Close the latch of a wall-mounted drive: a spring-loaded pawl and the sliding bar that lifts it. Coordinates in mm: x from the middle, y down the body, z forward from its back.

- Housing: guide walls end at z 12.6, from y 73.25 to 118. Two bosses of 4.6 at (±11, 90) take 2.2 tapping screws.
- Pawl: its spring, outside 4 and wire 0.35, stands at (0, 78.3) on z 5 and needs a seat at z 12.6. The pawl's top rises to z 12.4.
- Bar: 8 wide, z 3.4 to 6.4. Its crosspiece starts at y 94, with 12 clear between two prongs above it. It must stop after 7 mm of upward travel, against a thumb's 50 N. Bar and return spring, whose top is at z 6.45, must stay down.
- Motor: lowest at z 15.65, with a foam pad to be stuck underneath at y 82.

Dry rooms, 50,000 a year.

One ABS moulding can be roof, spring seat, hold-down and stop, so the latch needs no further pieces. The plate is 2 mm thick and ends at z 14.6, which leaves 1 mm under the motor for the compressed pad. It is wide at the two screws and narrow along the bar.

A peg of 2.9 mm centres the pawl's spring, whose bore is 3.3 mm. A keel 1.5 mm wide reaches down to z 6.6. That is 0.2 mm above the bar, and it keeps the return spring in place too.

The stop is 8 mm wide, so it passes between the prongs. Its face is at y 87, where the crosspiece arrives after 7 mm. The keel braces it down to z 6.6, and only the last 3 mm stand free. There 50 N at a lever of 1.6 mm gives about 16 MPa.

Everything points one way, so the mould needs no slide.

The model, in build123d:

```python
"""Latch cover."""

import math
from build123d import *

SIDES = (-1, 1)
DRAFT, RIB_DRAFT = 1, 0.5
PLAY = 0.2
TAPPING_CLEAR = 2.4
BOSS = 4.6
RAIL_TOP = 3.4
TAB_W = 8
TAB_T = 3
PAWL_Y = 76
NOSE_T = 2.2
NOSE_PLAY = 0.15
PAWL_L = 6.8
YOKE_Y = (94, 97)
ROD_TRAVEL = 7
ROD_POST = 2
ROD_GUIDE_Y = (110, 118)
LATCH_ROOF, LATCH_COVER_T, LATCH_WALL = 12.6, 2, 1.5
LATCH_SCREWS = [(s * 11, 90) for s in SIDES]
SPRING_PEG = (2.9, 1.5)
PAWL_FRONT = PAWL_Y - NOSE_T / 2
PAWL_SPRING_Y = PAWL_FRONT + PAWL_L / 2
LATCH_FRONT = PAWL_FRONT - NOSE_PLAY - LATCH_WALL


def draw(sketch, height, draft=DRAFT, mode=Mode.ADD):
    """Extrudes a level sketch up or down; it narrows by its draft as it goes."""
    for face in sketch.faces():
        extrude(face if face.normal_at().Z * height > 0 else -face, abs(height), taper=draft, mode=mode)


def block(x, y, z, radius=0, draft=RIB_DRAFT, mode=Mode.ADD):
    """A rib, pad or pocket over the spans x, y and z, which narrows from z[0] toward z[1]."""
    with BuildSketch(Plane.XY.offset(z[0])) as outline:
        with Locations((sum(x) / 2, sum(y) / 2)):
            size = abs(x[1] - x[0]), abs(y[1] - y[0])
            RectangleRounded(*size, radius) if radius else Rectangle(*size)
    draw(outline.sketch, z[1] - z[0], draft, mode)


def posts(places, d, z, draft=RIB_DRAFT, mode=Mode.ADD):
    """Bosses, pins or holes of diameter d at z[0], which narrow toward z[1]."""
    with BuildSketch(Plane.XY.offset(z[0])) as outline:
        with Locations(*places):
            Circle(d / 2)
    draw(outline.sketch, z[1] - z[0], draft, mode)


def across(half, middle=0):
    return middle - half, middle + half


def lean(height, draft=DRAFT):
    return height * math.tan(math.radians(draft))


plate, over_rod, stop = (LATCH_ROOF, LATCH_ROOF + LATCH_COVER_T), RAIL_TOP + TAB_T + PLAY, YOKE_Y[0] - ROD_TRAVEL
screw_x, screw_y = LATCH_SCREWS[1]
with BuildPart() as cover:
    block(across(screw_x + BOSS / 2 + PLAY), (LATCH_FRONT, screw_y + BOSS / 2 + PLAY), plate, 1.5, 0)
    block(across(TAB_W / 2 + PLAY + LATCH_WALL), (LATCH_FRONT, ROD_GUIDE_Y[1]), plate, 1.5, 0)
    posts(LATCH_SCREWS, TAPPING_CLEAR, plate, 0, Mode.SUBTRACT)
    posts([(0, PAWL_SPRING_Y)], SPRING_PEG[0], (LATCH_ROOF, LATCH_ROOF - SPRING_PEG[1]), 5)
    block(across(LATCH_WALL / 2), (stop - 1, ROD_GUIDE_Y[1]), (LATCH_ROOF, over_rod))  # the keel holds rod and spring down
    block(across(TAB_W / 2), (stop - ROD_POST, stop + lean(LATCH_ROOF - over_rod, RIB_DRAFT)), (LATCH_ROOF, RAIL_TOP + PLAY))  # the stop for the rod's yoke
    chamfer(cover.edges().group_by(Axis.Z)[0].filter_by(Axis.X), 0.5)

result = cover.part
```
